- 500 a year, two in each robot stand.
- Job: carries a robot arm on a stand's welded steel pad, and takes the wear when arms are swapped.
- Datum: centre of the pad's face, z toward the arm, angles from x.
- Pad: 149 mm across, with a 30 mm centre bore, an 8 mm dowel hole 8 mm deep at x = -56, and eight M8 threads, 10.5 mm deep, on a 64 mm circle from 15° in 45° steps.
- Arm base: flat, closed underside, 149 mm across, with an 8 mm flange. It has four 8.5 mm holes on a 132 mm circle at 45°, 135°, 225° and 315°, and two 8 mm pin holes on that circle at 90° and 270°.
- Screws in stock for both joints: M8 x 20, heads 13 mm across and 8 mm high.
- Load: 150 Nm about z and 170 Nm tilting.
- Indoors, with dust and splashes.

Two bolt patterns have to meet in one disc, with nothing standing above the face that the closed arm base covers. I turn it from 6061-T6, 149 mm across like its neighbours, then mill and drill it.

The thickness of 18 mm comes from the screws. Counterbores 8.5 mm deep sink the 8 mm heads and leave 9.5 mm below them, so an M8 x 20 fills the pad's 10.5 mm thread. The arm's screws pass its 8 mm flange and get 12 mm of thread here.

With 170 Nm tilting, the worst screw takes 4M/(nD): 1.3 kN on either circle, which is light for M8.

A 3 mm high spigot centres the plate in the pad's bore, and one pressed dowel sets its angle. Two more dowels locate the arm. All three holes are 9 mm deep, so a 16 mm pin stands out 7 mm. Four radial 9 mm holes in the rim take a tommy bar.

The model, in FreeCAD:

```python
"""Adapter plate."""

from math import cos, radians, sin

import FreeCAD as App
import Part
from FreeCAD import Vector

CLEARANCE = {2: 2.2, 2.5: 2.7, 3: 3.4, 4: 4.5, 6: 6.6, 8: 9}
SLIP = 0.02  # a side, off the shaft, in pilots and bonded seats
PIN_PRESS = 0.02  # holes for pressed dowels are reamed so much under size
BASE_D = 149
BASE_BOLT_R = 66
BASE_PIN_D = 8
ADAPTER_T = 18
PAD_PILOT_D = 30
PAD_PILOT_H = 3
PAD_PIN_R = 56
PAD_BOLT_R, PAD_BOLT_COUNT = 32, 8
TOMMY_D, TOMMY_DEPTH, TOMMY_TURN = 9, 12, 15  # radial holes in the adapter's rim
DOWN = Vector(0, 0, -1)
UP = Vector(0, 0, 1)


def polar(r, angle):
    return r * cos(radians(angle)), r * sin(radians(angle))


def circle_of(r, count, start=0):
    return [polar(r, start + 360 * k / count) for k in range(count)]


def broken(points):
    """A turned outline of (r, z); a third number chamfers that corner by so much."""
    out = []
    for before, here, after in zip([points[-1], *points], points, [*points[1:], points[0]]):
        corner = Vector(here[0], 0, here[1])
        if len(here) > 2:
            for p in (before, after):
                out.append(corner + (Vector(p[0], 0, p[1]) - corner).normalize() * here[2])
        else:
            out.append(corner)
    return out


def turned(outline):
    points = broken(outline)
    half = Part.Face(Part.makePolygon(points + [points[0]]))
    return half.revolve(Vector(0, 0, 0), Vector(0, 0, 1), 360)


def drilled(d, depth, points, z=ADAPTER_T, direction=DOWN):
    return [Part.makeCylinder(d / 2, depth, Vector(x, y, z), direction) for x, y in points]


BASE_BOLTS, BASE_PINS = circle_of(BASE_BOLT_R, 4, 45), circle_of(BASE_BOLT_R, 2, 90)
PAD_BOLTS, PAD_PIN = circle_of(PAD_BOLT_R, PAD_BOLT_COUNT, TOMMY_TURN), (-PAD_PIN_R, 0)
ADAPTER_SINK_D, ADAPTER_SINK = 15, 8.5  # counterbores
TOMMY_HOLES = [Vector(*polar(1, TOMMY_TURN + 90 * k), 0) for k in range(4)]  # outward directions
ADAPTER_OUTLINE = [(0, -PAD_PILOT_H), (PAD_PILOT_D / 2 - SLIP, -PAD_PILOT_H, 0.5), (PAD_PILOT_D / 2 - SLIP, 0), (BASE_D / 2, 0, 0.5), (BASE_D / 2, ADAPTER_T, 0.5), (0, ADAPTER_T)]
BASE_PIN_DEPTH = 9

piece = turned(ADAPTER_OUTLINE)
piece = piece.cut(drilled(ADAPTER_SINK_D, ADAPTER_SINK, PAD_BOLTS))
piece = piece.cut(drilled(CLEARANCE[8], ADAPTER_T, PAD_BOLTS))
piece = piece.cut(drilled(8, ADAPTER_T, BASE_BOLTS))
piece = piece.cut(drilled(BASE_PIN_D - PIN_PRESS, BASE_PIN_DEPTH, BASE_PINS))
piece = piece.cut(drilled(BASE_PIN_D - PIN_PRESS, BASE_PIN_DEPTH, [PAD_PIN], 0, UP))

# from the bottom of each hole out past the rim
piece = piece.cut([
    Part.makeCylinder(TOMMY_D / 2, TOMMY_DEPTH + 1, out * (BASE_D / 2 - TOMMY_DEPTH) + Vector(0, 0, ADAPTER_T / 2), out)
    for out in TOMMY_HOLES
])

result = piece
Part.show(result)
```
